A swinging gearbox drives the left wheel of a robot vacuum, and this piece shuts its outer side against dust and hair. Taking the axle as origin (x forward, z up) and depth outward from the case's floor, the case's rim ends at 17 and the bay's wall stands at 21.8; gear pins of 2 mm end at depth 18 at (40.9, 1.8), (28.0, 10.2) and (18.1, −1.6), their gears end at 9.5, 13.1 and 16.7, and the case has 1.75 mm pilots at (−14.5, −12), (44, 20.5) and (64.5, 11). A spring hooks over a peg at (64, 32) that also ends at 17 and must not slip off, the third pin presses sideways with about 40 N when the wheel stalls, and the yearly need is 500,000.

This lid is also the outer support of the gear pins, so it needs stiffness and hard holes. I mould it in PA6 with 30% glass, as a 2 mm plate on the case's rim.

The pins enter blind holes of 2.1 that stop 0.85 short of the outer face, so the outside stays closed. The third pin, less its chamfer, bears on about 0.8 of its hole: 40/(2 × 0.8) = 25 N/mm², which glass-filled nylon stands. That holds only for pins of true length. A stock 2 × 18 dowel may be 0.5 too long, and as it stands on the closed end of its seat in the case, it would hold the plate 0.35 off the rim; one 0.5 too short, with the stock chamfer of about 0.35, would bear on only 0.15, at 133 N/mm². So I ask the case's designer to order its pins cut to 18 +0/−0.2, with chamfers of 0.2. The longest then ends 0.15 short of its hole's end, and the shortest third pin still bears on 1 − 0.2 − 0.2 = 0.6 of its hole, at 33 N/mm².

The first two gears end well short of the rim. Bosses of 4.8 reach in to depths of 9.7 and 13.3 and leave a gap of 0.2 over each gear; over the third, the plate itself leaves 0.3. The plate follows the case's outline and extends over the spring's peg, so the hook is trapped between case and cover. Three 2.5 holes take 2.2 screws. A low ring stands on the outer face round the axle.

CAD program (build123d, mm):

```python
"""Left arm cover. The axle is the origin, x points forward and z is the depth outward.

It is drawn with y up; the mirroring at the end makes it the left one, whose y points down.
"""

import math
from build123d import *

def polar(r, angle, centre=(0, 0)):
    return (centre[0] + r * math.cos(math.radians(angle)), centre[1] + r * math.sin(math.radians(angle)))


def bearing_of(a, b):
    """The direction from a to b, in degrees."""
    return math.degrees(math.atan2(b[1] - a[1], b[0] - a[0]))


def between(a, ra, b, rb, side):
    """The point ra from a and rb from b, to the left (1) or right (-1) of the way from a to b."""
    d = math.dist(a, b)
    return polar(ra, bearing_of(a, b) + side * math.degrees(math.acos((ra * ra + d * d - rb * rb) / (2 * ra * d))), a)


WALL = 2
DRAFT = 0.6
SMALL_HOLE = 2.5
MODULE = 0.7
GEAR_STEP = 3.6
GEAR_Z = 2.5
GEAR_PIN = 2
PINION = (12, 0.3)
SPUR = (32, -0.3)
FINAL = (40, -0.3)


def centres(a, b):
    return MODULE * ((a[0] + b[0]) / 2 + a[1] + b[1])


def tip_radius(gear):
    return MODULE * (gear[0] / 2 + 1 + gear[1])


ARM_DEPTH = 17
ARM_MOTOR = (54, 10)
ARM_HORN = (64, 32)
ARM_THIRD = polar(centres(PINION, FINAL), -5)
ARM_SECOND = polar(centres(PINION, SPUR), 50, ARM_THIRD)
ARM_FIRST = between(ARM_SECOND, centres(PINION, SPUR), ARM_MOTOR, centres(PINION, SPUR), -1)
ARM_PINS = [ARM_FIRST, ARM_SECOND, ARM_THIRD]
ARM_SCREWS = [(-14.5, -12), (44, 20.5), (64.5, 11)]
ARM_PIN_L = 18  # cut to +0/-0.2, as a stock dowel may be 0.5 too long for its blind hole, or too short to bear in it


def discs(points, d):
    with BuildSketch() as s:
        with Locations(*points):
            Circle(d / 2)
    return s.sketch


def disc(r, centre=(0, 0)):
    return discs([centre], 2 * r)


def ring(r0, r1, centre=(0, 0)):
    return disc(r1, centre) - disc(r0, centre)


def wrap(circles, grow=0):
    """The outline of a belt round circles (centre, radius), which are listed anticlockwise."""
    following = circles[1:] + circles[:1]
    ways = [bearing_of(a, b) - math.degrees(math.acos((ra - rb) / math.dist(a, b))) for (a, ra), (b, rb) in zip(circles, following)]
    with BuildSketch() as s:
        with BuildLine():
            for k, ((a, ra), (b, rb)) in enumerate(zip(circles, following)):
                CenterArc(a, ra + grow, ways[k - 1], (ways[k] - ways[k - 1]) % 360)
                Line(polar(ra + grow, ways[k], a), polar(rb + grow, ways[k], b))
        make_face()
    return s.sketch


def drafted(sketch, z0, z1, angle=DRAFT):
    """The sketch, lying at z0, drawn to z1 and narrowing on its way by the draft angle."""
    way, solids = (0, 0, math.copysign(1, z1 - z0)), []
    for face in (Pos(0, 0, z0) * sketch).faces():
        with BuildPart() as p:
            extrude(face, amount=abs(z1 - z0), dir=way)
            if angle:
                draft([f for f in p.faces() if abs(f.normal_at().Z) < 0.01], Plane((0, 0, z0), z_dir=way), angle)
        solids += p.solids()
    return Part(solids)


def pad(sketch, z0, z1, angle=DRAFT):
    add(drafted(sketch, z0, z1, angle))


def pocket(sketch, z0, z1, angle=DRAFT):
    add(drafted(sketch, z0, z1, angle), mode=Mode.SUBTRACT)


def holes(points, d, z0, z1):
    pocket(discs(points, d), z0, z1, 0)


def arm_plan(grow=0):
    spur = tip_radius(SPUR) + 0.8
    return wrap([((0, 0), tip_radius(FINAL) + 0.8), (ARM_THIRD, spur), (ARM_FIRST, spur), (ARM_MOTOR, 12.8), (ARM_SECOND, spur)], grow)


def arm_face():
    """What case and cover share: the gear room's wall, a screw lug and the horn for the spring."""
    return arm_plan(2.2) + disc(3, ARM_SCREWS[0]) + wrap([((ARM_MOTOR[0] + 3, ARM_MOTOR[1] + 6), 8), (ARM_HORN, 4.5)])


side = 1

top = ARM_DEPTH + WALL
with BuildPart() as p:
    pad(arm_face(), ARM_DEPTH, top, 0)
    for k, at in enumerate(ARM_PINS[:2]):
        pad(discs([at], 4.8), ARM_DEPTH, GEAR_Z + (k + 2) * GEAR_STEP)
    pad(ring(9, 10.4), top, top + 0.6, 20)
    holes(ARM_PINS, GEAR_PIN + 0.1, 0, ARM_PIN_L + 0.15)
    holes(ARM_SCREWS, SMALL_HOLE, ARM_DEPTH, top)
    if side > 0:
        mirror(about=Plane.XZ, mode=Mode.REPLACE)

result = p.part
```
